We need the front of a cabinet's filter fan: it lets in 39 m³/h, sheds splashes to IP54, keeps the filter mat down and opens for a new one. Datum: fan axis and door face, z outward.

The frame's flange is 145 mm wide, reaches from y -68.2 to 72.5, and has its face at z 4. Its front edge has a 1.4 mm chamfer, its corners a radius of 16 mm above and 12 mm below. From y 32 to 54 both its sides are cut back to x ±68.2, which leaves room for the barbs and for what catches them. Two hinge pins, 2.5 mm thick and 17 mm long between 3 mm ears, sit at x ±34, y -72.3, z 6. Two sprung barbs, 3.6 mm wide with 45° ramps, reach x ±73 at y 49, z 3.2, and can yield 1.5 mm. The mat, 120 x 111 mm, has its front at z 2 and rests on a ledge round a 110 x 101 mm opening.

Stay within 170 mm square and 15 mm off the door, also when left open. V-0 plastic, -10 to +55 °C.

The hinge pins lie at z 6, so a cover 12 mm high turns through 180° and lies flat on the door. That fixes the height; the outline is 150 mm square, to reach over the flange.

It is injection moulded in ABS V0. Nine slots at 12 mm pitch have slats that rise inward at about 45° and end 0.6 mm below the next nose. Splashes run out, and a 5 mm gap stays free for air. The tool's halves meet in the slots, so the louvres need no slides.

The slats' backs reach z 1.5 and press the mat by 0.5 mm; four ribs press its foot on the ledge. Knuckles with a 2.1 mm throat snap over the pins. Two notches in the lower skirt drain water and let the pins' ears through when open. A loop takes each barb behind a notch in the side, where a screwdriver can press the barb free.

The part in CadQuery (millimetres):

```python
"""Cover."""

import cadquery as cq
from math import cos, radians, tan

WALL, PLAY, BREAK = 2, 0.15, 0.4
DRAFT, RIB_DRAFT, SHUT_OFF = 1, 0.5, 4
COVER, COVER_R, EDGE_R = 150, 17, 2
SKIRT_Z, FACE_Z = 1.5, 11
SLOTS, SLOT_PITCH, SLOT_W = 9, 12, 108
ARCH_R, ARCH_ANGLE = 500, 18
NOSE_Y, NOSE_W, NOSE_R, NOSE_PROUD, NOSE_SPAN = -53, 2.8, 1.7, 1, 134  # Y of the lowest nose
SLAT_T, SLAT_LAND = 2.6, 0.8  # thickness taken upright
MID_RIB, MID_RIB_Z = 1.6, 7.5
BADGE_D, BADGE_Y, BADGE_RING = 17, -64, 1.2
PRY_Y, PRY_W, PRY_DEPTH = 49, 5.5, 3
DRAIN_X, DRAIN_W, DRAIN_DEPTH, NOTCH_R = 27.5, 39, 3.7, 0.8
SKIRT_LEAD, RIB_T, RIB_L, RIB_PITCH, STOP_X = 1, 1.2, 5, 28, 55
SKIRT_IN = COVER / 2 - WALL
INSIDE_Z = FACE_Z - WALL
FLANGE_Z = 4
SHOULDER = 126
GROOVE_WALL = 1.2
GASKET_W = 4
LEDGE_H = 101
RIM = SHOULDER / 2 + GASKET_W + GROOVE_WALL
PIVOT_X = 34
PIVOT_Y = -72.3
PIVOT_Z = (FACE_Z + NOSE_PROUD) / 2
PIVOT_L = 17
SEAT_D = 2.6
THROAT = 2.1
JAW_W, JAW_T, JAW_TAPER, JAW_Z = 12, 1.1, 0.2, 4.6
EAR_W = 3
DRAIN_Z = SKIRT_Z + DRAIN_DEPTH
LOOP_X, LOOP_T, LOOP_W, LOOP_Z = 72, 1.5, 8, 0.8
CATCH_Z = 2.1


def slab(width, height, radius, z_from, z_to, taper=0):
    """A rounded block about Z that narrows on its way from z_from to z_to."""
    outline = cq.Sketch().rect(width, height)
    if radius:
        outline = outline.vertices().fillet(radius)
    return cq.Workplane(origin=(0, 0, z_from)).placeSketch(outline).extrude(z_to - z_from, taper=taper)


def place(body, points):
    """Copies of a body, moved to points in XY."""
    return cq.Workplane().pushPoints(points).eachpoint(lambda loc: body.val().moved(loc), combine=True)


def louvres(section, count, sink=0):
    """A section in YZ, swept along the arch at each nose; the arch's ends sink so far toward -Z."""
    lean = sink / (ARCH_R * (1 - cos(NOSE_SPAN / 2 / ARCH_R)))
    start = (-ARCH_R, FACE_Z - lean * ARCH_R)
    end = (start[0] - lean, start[1] + 1)
    arch = section.revolve(ARCH_ANGLE, start, end).rotate((0, *start), (0, *end), -ARCH_ANGLE / 2)
    return place(arch, [(0, NOSE_Y + k * SLOT_PITCH) for k in range(count)])


def throat(z):
    """Y of a slot's upper side, from the nose below it."""
    return SLOT_PITCH - NOSE_W / 2 - (FACE_Z - z) * tan(radians(SHUT_OFF))


def slat(z):
    """Y of a slat's wet side, which falls outward."""
    crest = SKIRT_Z + SLAT_LAND
    return NOSE_W / 2 + (throat(crest) - NOSE_W / 2) * (FACE_Z - z) / (FACE_Z - crest)


def louvre_openings():
    outside, crest = FACE_Z + WALL, SKIRT_Z + SLAT_LAND
    section = (
        cq.Workplane("YZ")
        .polyline([(slat(outside), outside), (slat(crest), crest), (throat(outside), outside)])
        .close()
    )
    return (
        louvres(section, SLOTS)
        .intersect(slab(SLOT_W, COVER, 0, outside, 0, DRAFT))
        .cut(slab(MID_RIB - PLAY, COVER, 0, SKIRT_Z, MID_RIB_Z, DRAFT))
    )


def notch(width, depth):
    return cq.Sketch().trapezoid(width, depth, 90 - SHUT_OFF).vertices(">Y").fillet(NOTCH_R)


def skirt_notches():
    """A pry notch in each side, two drains below."""
    pry = (
        cq.Workplane("YZ", origin=(0, PRY_Y, SKIRT_Z + PRY_DEPTH / 2))
        .placeSketch(notch(PRY_W, PRY_DEPTH))
        .extrude(COVER, both=True)
    )
    drains = (
        cq.Workplane("XZ", origin=(0, WALL / 2 - SKIRT_IN, SKIRT_Z + DRAIN_DEPTH / 2))
        .pushPoints([(-DRAIN_X, 0), (DRAIN_X, 0)])
        .placeSketch(notch(DRAIN_W, DRAIN_DEPTH))
        .extrude(2 * WALL)
    )
    return pry.union(drains)


def knuckle():
    """A sprung jaw and a nib on the skirt close round a pivot, and two saddles seat it."""
    seat, neck = SEAT_D / 2, THROAT / 2
    saddle_z = PIVOT_Z + seat / 2
    saddles = (
        cq.Workplane(origin=(0, 0, saddle_z))
        .rarray(PIVOT_L - RIB_T - 4 * PLAY, 1, 2, 1)
        .box(RIB_T, SEAT_D, INSIDE_Z - saddle_z, centered=(True, True, False))
    )
    pivot = cq.Workplane("YZ", origin=(-PIVOT_L / 2, 0, PIVOT_Z)).circle(seat).extrude(PIVOT_L)
    return (
        cq.Workplane("YZ", origin=(-JAW_W / 2, 0, 0))
        .polyline([(seat, INSIDE_Z), (seat, PIVOT_Z), (neck, PIVOT_Z), (neck, DRAIN_Z), (seat, JAW_Z),
                   (seat + JAW_T - JAW_TAPER, JAW_Z), (seat + JAW_T, INSIDE_Z)])
        .close()
        .polyline([(-seat, DRAIN_Z), (-neck, DRAIN_Z), (-neck, PIVOT_Z), (-seat, PIVOT_Z)])
        .close()
        .extrude(JAW_W)
        .union(saddles)
        .cut(pivot)
    )


root = FACE_Z - WALL / 2
scoop = (
    cq.Workplane("YZ")
    .polyline([(slat(root) - SLAT_T, root), (slat(SKIRT_Z) - SLAT_T, SKIRT_Z),
               (throat(SKIRT_Z) - PLAY, SKIRT_Z), (throat(root) - PLAY, root)])
    .close()
)
nose_z = FACE_Z + NOSE_PROUD - NOSE_R
nose = (
    cq.Workplane("YZ")
    .moveTo(NOSE_R, nose_z)
    .threePointArc((0, nose_z + NOSE_R), (-NOSE_R, nose_z))
    .close()
)

cover = (
    slab(COVER, COVER, COVER_R, SKIRT_Z, FACE_Z, DRAFT)
    .edges(">Z").fillet(EDGE_R)
    .edges("<Z").chamfer(BREAK)
    .cut(slab(2 * SKIRT_IN, 2 * SKIRT_IN, COVER_R - WALL, SKIRT_Z, INSIDE_Z, DRAFT))
    .faces("<Z").wires(cq.selectors.LengthNthSelector(0)).edges()
    .chamfer(SKIRT_LEAD)  # leads the skirt over the flange
    .cut(skirt_notches())
)

# ring round the badge
ring = (
    cq.Workplane(origin=(0, BADGE_Y, FACE_Z))
    .circle(BADGE_D / 2)
    .circle(BADGE_D / 2 - BADGE_RING)
    .extrude(-BREAK)
)
cover = cover.cut(ring)

# slats with their cheeks
cover = cover.union(louvres(scoop, SLOTS).intersect(slab(SLOT_W + 2 * WALL, COVER, 0, FACE_Z, 0, DRAFT)))
mid_rib = slab(MID_RIB + PLAY, (SLOTS - 1) * SLOT_PITCH + NOSE_W, 0, INSIDE_Z, SKIRT_Z, RIB_DRAFT)
cover = cover.union(mid_rib.translate((0, NOSE_Y + (SLOTS * SLOT_PITCH + NOSE_W) / 2, 0)))

# noses, which run out into the face
cover = cover.union(
    louvres(nose, SLOTS + 1, NOSE_PROUD).intersect(slab(NOSE_SPAN, COVER, 0, root, FACE_Z + WALL))
)

# ribs press the mat's foot on its ledge
ribs = place(
    slab(RIB_T, RIB_L, 0, INSIDE_Z, SKIRT_Z, RIB_DRAFT),
    [((k - 1.5) * RIB_PITCH, -LEDGE_H / 2 - RIB_L / 3) for k in range(4)],
)
cover = cover.union(ribs).cut(louvre_openings())

# shut, two ribs stand on the flange
stops = place(
    slab(RIB_T, RIB_L, 0, INSIDE_Z, FLANGE_Z, RIB_DRAFT),
    [(-STOP_X, RIM - RIB_L / 2), (STOP_X, RIM - RIB_L / 2)],
)
cover = cover.union(stops)

# room in the skirt for the frame's ears
pivots = [(-PIVOT_X, PIVOT_Y), (PIVOT_X, PIVOT_Y)]
ear_room = slab(PIVOT_L + 2 * EAR_W + 4 * PLAY, SEAT_D, 0, SKIRT_Z, INSIDE_Z)
cover = cover.cut(place(ear_room, pivots)).union(place(knuckle(), pivots))

# a loop takes each catch's barb; it lies behind the pry notch, where a slide reaches it
loop = slab(LOOP_T, LOOP_W, 0, INSIDE_Z, LOOP_Z, RIB_DRAFT).edges("<Z").chamfer(BREAK)
loops = place(loop, [(-LOOP_X - LOOP_T / 2, PRY_Y), (LOOP_X + LOOP_T / 2, PRY_Y)])
loops = loops.cut(skirt_notches().intersect(slab(COVER, COVER, 0, CATCH_Z, INSIDE_Z)))
cover = cover.union(loops)

result = cover
```
